- Sets how far a drone's battery slides in between two plates, and keeps it off the electronics ahead.
- Datum: on the lower plate, in the middle of the rear face of the stop's wall, where the foam begins; x across, y to the rear, z up, in mm.
- The plates are 1.6 thick and 30 apart. Each has 4 mm holes at (±15, -3).
- Battery: 43 wide, 26 high, 310 g. Its underside runs at z 2, and 2 mm of foam lies in front of it.
- A screw head, 6 across and 0.8 high, stands on the lower plate at (7.5, 19), under the pack.
- Three 1.8 mm motor wires pass at each side, at x ±29 and z 10.8, and mustn't be caught by the pack.
- A circuit board begins at y -14.
- A 50 N knock on the craft's nose makes the pack push with 9 N.
- Ten a year.

Nine newtons is little, so the work here is in holding position without screws. The stop is trapped between the plates: two posts 6 mm in diameter end in 3.6 mm pegs that enter 1.4 mm into both. Closing the body locks it.

I sinter it in PA12 with wall and pegs flat in the layers, so that the pegs don't shear along one. The wall is 40 mm wide, the full 30 mm high and 1.6 mm thick; the posts stiffen it from the front and stay 8 mm clear of the board.

A foot 2 mm thick reaches 25 mm back under the pack. It carries the front end at the right height and covers the screw head, which sits in a pocket 1 mm deep, so no steel edge touches the soft cells.

At each side an arm ends in a slot for three wires. Its mouth is 1.6 mm, slightly less than a wire, so they snap in and stay.

The model, in build123d:

```python
"""Battery stop. The bay's front wall, pegged into both plates"""

from build123d import *

BOARD_T = 1.6
BAY_Z = 88
PLATE_GAP = 30
LEAD_IN = 0.4
STANDOFF_L = 10
KEY_H = 1.4
PHASE_D = 1.8
FLOW_HOLES = [(x, y) for x in (7.5, -31.5) for y in (14, -14)]
ESC_Z = BAY_Z + STANDOFF_L
GRIP_PAD = (24, 40, 2)
STOP_Y = -5
STOP_W = 40
STOP_T = 1.6
STOP_FOOT = (26, 25)
LOW_HEAD_D, LOW_HEAD_T = 6, 0.8
STOP_PEGS = [(15, -3), (-15, -3)]
STOP_POST_D = 6
PEG_D = 3.6
PHASE_X = 29
UP = (Align.CENTER, Align.CENTER, Align.MIN)

wire_z = ESC_Z + BOARD_T / 2 - BAY_Z
with BuildPart() as stop:
    with BuildSketch(Plane.XZ):
        Rectangle(STOP_W, PLATE_GAP, align=(Align.CENTER, Align.MIN))
        with Locations((0, wire_z)):  # a hook at each side keeps the rear motors' wires out of the pack's way
            RectangleRounded(2 * PHASE_X + 10, PHASE_D + 5, 2)
        with Locations((0, wire_z)), GridLocations(2 * PHASE_X, 0, 2, 1):
            SlotOverall(3 * PHASE_D + 1.2, PHASE_D + 0.6, mode=Mode.SUBTRACT)
            Rectangle(PHASE_D - 0.2, 5, align=(Align.CENTER, Align.MIN), mode=Mode.SUBTRACT)
    extrude(amount=STOP_T)
    with Locations(STOP_PEGS):
        Cylinder(STOP_POST_D / 2, PLATE_GAP, align=UP)
        with Locations((0, 0, -KEY_H)):
            Cylinder(PEG_D / 2, PLATE_GAP + 2 * KEY_H, align=UP)
    ends = stop.edges().group_by(Axis.Z)
    chamfer(ends[0] + ends[-1], LEAD_IN)
    with BuildSketch():  # the foot carries the pack's front end, and covers the screw head on the lower plate
        Rectangle(*STOP_FOOT, align=(Align.CENTER, Align.MIN))
        with Locations((0, 8)):
            RectangleRounded(STOP_FOOT[0] - 12, 10, 2, mode=Mode.SUBTRACT)
    extrude(amount=GRIP_PAD[2])
    chamfer(stop.faces().sort_by(Axis.Y)[-1].edges().sort_by(Axis.Z)[-1], 1)
    with Locations((FLOW_HOLES[0][0], FLOW_HOLES[0][1] - STOP_Y)):
        Cylinder(LOW_HEAD_D / 2 + 0.5, LOW_HEAD_T + 0.2, align=UP, mode=Mode.SUBTRACT)

result = stop.part
```
